- Closes the gear case in the cheek of a robot's wrist and carries two bearings. Datum: bend axis (x forward, z up) and the cheek's face.
- Cheek, of aluminium: x −36 to 68, z −49 to 33, and down to −60 ahead of x = 28.
- A sealed 47 mm bearing, 7 mm wide, on the bend axis, opens outward. Its shaft and a tool pass through a 42 mm way.
- A 26 mm pinion bearing at (47.3, −30) stands 8 mm out of the face, with a 0.5 mm shim behind it and a screw end beyond.
- Gears in grease lie in a pocket round both axes. The middle one's thrust washer, at (23.6, −15), stands 0.5 mm out of the face.
- The forearm's prong passes 13.5 mm from the face. At the bend's zero, a 6 mm setting pin goes through it into the cover, at (41, 0).
- Gear force up to 1.3 kN, reversing. 3,000 a year.

Two bearings in one lid make this a precision part. I mill it from 6061 plate: it has the same expansion as an aluminium wrist, and sealing faces free of casting pores.

It is 11.5 mm thick, which leaves 2 mm to the prong. The bend bearing's seat is cut 7 mm deep from outside, the pinion's from inside. The latter stops 3 mm short of the outer face, with a small room for the screw end that leaves 1.8 mm, so grease has no way out there.

Two 4 mm dowels bring the pinion's seat in line with the one in the wrist; screws alone would leave it to chance. Eight M4 heads are sunk 4.5 mm and clear the prong. An O-ring groove, 2 mm wide and 1.15 mm deep, follows the gear pocket's outline and keeps the grease in.

The model, in OpenSCAD:

```openscad
/* Gear cover. y runs outward along the bend axis; the cheek's face lies at y = 55. */

$fn = 96;

LEAD = 0.6;
TIGHT = 0.02;
NIP = 0.2;
CLEAR = 4.5;
GLAND_DEPTH = 1.15;  // for a 1.5 cord: it squeezes by 23 % and is three quarters full
POINT = tan(20) / 2;  // a 140 degree drill point, in diameters
EPS = 1;  // cutters reach this far out of the faces that they open

HYPOID_OFFSET = 30;
BEND_BEARING_OUTSIDE = 47;
BEND_BEARING_WIDTH = 7;
PINION_BEARING_OUTSIDE = 26;
PINION_BEARING_WIDTH = 8;
ZERO_PIN = 6;
BEND_ZERO_AT = [41, 0];
WRIST_SIDE = 66.5;
WRIST_REAR = -36;
RING_FRONT = 68;
CHEEK_Z = [-49, 33];
GEAR_MODULE = 1;
TRANSFER_TEETH = 20;
IDLER_TEETH = 36;
SHIM = 0.5;
TRANSFER_L = GEAR_MODULE * (TRANSFER_TEETH + IDLER_TEETH);
TRANSFER_ANGLE = -asin(HYPOID_OFFSET / TRANSFER_L);
IDLER_AT = polar(TRANSFER_L / 2, TRANSFER_ANGLE);
PINION_AT = polar(TRANSFER_L, TRANSFER_ANGLE);
GEAR_COVER_Y = 55;
GEAR_ROOF = 55.5;
PINION_SEAT_END = GEAR_COVER_Y + PINION_BEARING_WIDTH + SHIM;
GEAR_SEAL = 2.8;  // an O-ring runs round the pocket, in a groove of the cover
GEAR_SEAL_WIDTH = 2;
CHEEK_CORNER = [22, -60];  // about this x, the lower edge of cheek and cover slopes down to this z, round the pinion
GEAR_COVER_SCREWS = [[-28, 25], [-28, -41], [10, -42], [33, -53], [60, -53], [60.5, -13], [26, 25], [58, 25]];
GEAR_COVER_PINS = [[-29, -14], [42, 22]];
DOWEL_D = 4;
GEAR_COVER_FRONT = RING_FRONT - 2 * NIP;
GEAR_COVER_SINK = 4.5;
GEAR_COVER_OUTLINE = [
    [WRIST_REAR, CHEEK_Z[0], 5],
    [CHEEK_CORNER[0] - 8, CHEEK_Z[0], 12],
    [CHEEK_CORNER[0] + 6, CHEEK_CORNER[1], 6],
    [GEAR_COVER_FRONT, CHEEK_CORNER[1], 5],
    [GEAR_COVER_FRONT, CHEEK_Z[1], 5],
    [WRIST_REAR, CHEEK_Z[1], 5]
];

function polar(r, angle) = r * [cos(angle), sin(angle)];
function unit(v) = v / norm(v);
function left(v) = [-v[1], v[0]];
function flat(p) = [p[0], p[1]];

// The outline through corners (u, v, fillet radius).
function cornered(corners, steps = 24) =
    let (n = len(corners))
    [for (k = [0 : n - 1])
        let (p = flat(corners[k]),
             a = unit(p - flat(corners[(k + n - 1) % n])),
             b = unit(flat(corners[(k + 1) % n]) - p),
             swept = atan2(a[0] * b[1] - a[1] * b[0], a * b),
             r = corners[k][2] * sign(swept),
             centre = p + r * left(a + b) / (1 + a * b),
             start = atan2(a[1], a[0]) - 90)
        for (i = [0 : steps]) centre + polar(r, start + swept * i / steps)];

// An outline in x and z, extruded along y.
module prism(start, end)
    translate([0, end, 0]) rotate([90, 0, 0]) linear_extrude(end - start) children();

// The place of a tool on a face that looks along +y (up = 1) or -y (up = -1).
module seat(up, level, at)
    translate([at[0], level, at[1]]) rotate([-90 * up, 0, 0]) children();

module gear_pocket(by = 0) {
    hull() {
        circle(20.5 + by);
        translate(IDLER_AT) circle(20.5 + by);
        translate(PINION_AT) circle(13.7 + by);
    }
}

module bore(d, depth, fit = false) {
    translate([0, 0, -depth]) cylinder(d = d, h = depth + EPS);
    if (fit)
        translate([0, 0, -LEAD]) cylinder(r1 = d / 2, r2 = d / 2 + LEAD + EPS, h = LEAD + EPS);
}

module screw_hole(d, depth, sink_d, sink) {
    translate([0, 0, -depth]) cylinder(d = d, h = depth + EPS);
    translate([0, 0, -sink]) cylinder(d = sink_d, h = sink + EPS);
}

module ream(d, depth) {
    core = round((d - 0.2) * 10) / 10;
    drilled = depth + 1.5;
    rotate_extrude()
        polygon([[0, EPS], [d / 2, EPS], [d / 2, -depth], [core / 2, -depth],
                 [core / 2, -drilled], [0, -drilled - core * POINT]]);
}

difference() {
    prism(GEAR_COVER_Y, WRIST_SIDE) polygon(cornered(GEAR_COVER_OUTLINE));

    // bend bearing seat
    seat(1, WRIST_SIDE, [0, 0]) bore(BEND_BEARING_OUTSIDE - TIGHT, BEND_BEARING_WIDTH, fit = true);

    // driver way
    seat(1, WRIST_SIDE - BEND_BEARING_WIDTH, [0, 0]) bore(42, 5);

    // screws
    for (at = GEAR_COVER_SCREWS)
        seat(1, WRIST_SIDE, at) screw_hole(CLEAR, 12, 8, GEAR_COVER_SINK);

    // dowels
    for (at = GEAR_COVER_PINS)
        seat(1, WRIST_SIDE, at) ream(DOWEL_D + 0.02, 12);

    // zero pin
    seat(1, WRIST_SIDE, BEND_ZERO_AT) ream(ZERO_PIN, 6);

    // gear room
    prism(GEAR_COVER_Y - EPS, GEAR_ROOF) gear_pocket();

    // O-ring groove
    prism(GEAR_COVER_Y - EPS, GEAR_COVER_Y + GLAND_DEPTH)
        difference() {
            gear_pocket(GEAR_SEAL + GEAR_SEAL_WIDTH / 2);
            gear_pocket(GEAR_SEAL - GEAR_SEAL_WIDTH / 2);
        }

    // pinion bearing seat
    seat(-1, GEAR_ROOF, PINION_AT) bore(PINION_BEARING_OUTSIDE, PINION_SEAT_END - GEAR_ROOF, fit = true);

    // screw room
    seat(-1, PINION_SEAT_END, PINION_AT) bore(17, 1.2);
}
```
